- Front wall of a zoom camera's pod; holds window, lights, wiper and camera. 100 a year, outdoors, IP55.
- Datum: centre of the rear face; x right and y up seen from the front, mm.
- Pod: 104 × 116 with 5 radii; four M3 threads on 90 × 102; a 1 mm rubber gasket between.
- Window: glass 60 × 3, centred at (5, −10), bonded elastically with 0.5 all round. The lens behind it is 44 across.
- Two infrared lights at (−16, 38) and (26, 38): M16 × 1 barrels, which screw into this plate, with heads 19 across and 2 high.
- Wiper motor at (−27, −32), on the rear: nose 8 across and 10 long, which must not stand out in front; two M3 screws, 11 above and below. Its blade sweeps the glass and the metal round it.
- Camera bracket on the rear: M3 at (−10, −48) and (20, −48).

The wiper decides the front: its blade crosses glass and metal, so nothing in its way may stand proud. The window therefore lies in a pocket exactly 3 mm deep and 61 mm wide, on a ledge round a 50 mm opening that clears the 44 mm lens. The lights sink 2 mm into 20 mm pockets. They have holes of their own, with metal between them and the window, so their light does not scatter through the camera's glass.

The plate is 10 mm thick, as long as the motor's nose. That leaves 7 mm under the glass, and lets the M3 threads for motor and bracket be blind from the rear, 7 mm deep, so they open no leak.

So many pockets at two depths and threads from behind call for milling, front first, from 6061. The corner screws sit in 3.5 mm counterbores, and a 1 mm chamfer runs round the front edge.

The model, in CadQuery:

```python
"""Camera face."""

import math
import cadquery as cq

SIDES = (-1, 1)
PITCH = {2: 0.4, 3: 0.5, 4: 0.7, 5: 0.8, 6: 1, 8: 1.25, 10: 1.5, 12: 1.75}
CLEAR = {2: 2.4, 3: 3.4, 4: 4.5, 5: 5.5, 6: 6.6, 10: 10.5, 12: 12.5}
COUNTERBORE = {3: (6, 3.5), 4: (8, 4.5)}
BLIND = {"hub cap": 7, "nose": 13, "lug": 10, "plate": 7, "end plate": 11, "cover": 9, "motor plate": 9, "pod": 10, "tie": 12}  # depths of blind threads


def grid(x, y):
    """The four corners of a pattern x by y about the origin."""
    return [(i * x / 2, j * y / 2) for i in SIDES for j in SIDES]


def shifted(spots, by):
    return [(x + by[0], y + by[1]) for x, y in spots]


POD_W = 104
POD_H = 116
POD_R = 5
POD_SCREWS = grid(90, 102)
FACE_T = 10
FACE_CHAMFER = 1
CAMERA_WINDOW_D = 60
WINDOW_T = 3
WINDOW_LAP = 5
CAMERA_AT = (5, -10)
LIGHTS_AT = shifted([(-21, 48), (21, 48)], CAMERA_AT)
LIGHT_D = 19
LIGHT_THREAD = 16
LIGHT_HEAD_T = 2
SHELF_SCREWS = [(-15, -48), (15, -48)]
WIPER_AT = (-27, -32)
WIPER_NOSE_D = 8
WIPER_SCREWS = [(0, -11), (0, 11)]


def lean(degrees):
    return math.tan(math.radians(degrees))


def drill_depth(d, depth):
    """Full-diameter depth of the core hole under a blind thread."""
    return depth + 1.5 * PITCH[d] + 0.1


def tapped(d, depth):
    """A blind tapped hole up from z = 0, with the core drill's run-out."""
    core, deep = (d - PITCH[d]) / 2, drill_depth(d, depth)
    return (
        cq.Workplane("XZ")
        .polyline([(0, 0), (0, deep + core * lean(20)), (core, deep), (core, depth), (d / 2, depth), (d / 2, 0)])
        .close()
        .revolve(360, (0, 0), (0, 1))
    )


def pod_plate(t):
    return cq.Workplane("XY").box(POD_W, POD_H, t, centered=(True, True, False)).edges("|Z").fillet(POD_R)


WINDOW_PLAY = 1  # room for the elastic bond round a window


def pod_face(window_at, window_d, lights):
    """The plate with a flush window, sunk lights, and the threads for the camera's bracket."""
    face = (
        pod_plate(FACE_T)
        .faces(">Z")
        .chamfer(FACE_CHAMFER)
        .faces(">Z")
        .workplane(origin=(0, 0, FACE_T))
        .pushPoints(POD_SCREWS)
        .cboreHole(CLEAR[3], COUNTERBORE[3][0], COUNTERBORE[3][1])
        .faces(">Z")
        .workplane(origin=(0, 0, FACE_T))
        .pushPoints([window_at])
        .cboreHole(window_d - 2 * WINDOW_LAP, window_d + WINDOW_PLAY, WINDOW_T)
        .faces(">Z")
        .workplane(origin=(0, 0, FACE_T))
        .pushPoints(lights)
        .cboreHole(LIGHT_THREAD, LIGHT_D + WINDOW_PLAY, LIGHT_HEAD_T)
    )
    for x, y in shifted(SHELF_SCREWS, (window_at[0], 0)):
        face = face.cut(tapped(3, BLIND["plate"]).translate((x, y, 0)))
    return face


face = (
    pod_face(CAMERA_AT, CAMERA_WINDOW_D, LIGHTS_AT)
    .faces(">Z")
    .workplane(origin=(0, 0, FACE_T))
    .pushPoints([WIPER_AT])
    .hole(WIPER_NOSE_D)
)
for x, y in shifted(WIPER_SCREWS, WIPER_AT):
    face = face.cut(tapped(3, BLIND["plate"]).translate((x, y, 0)))

result = face
```
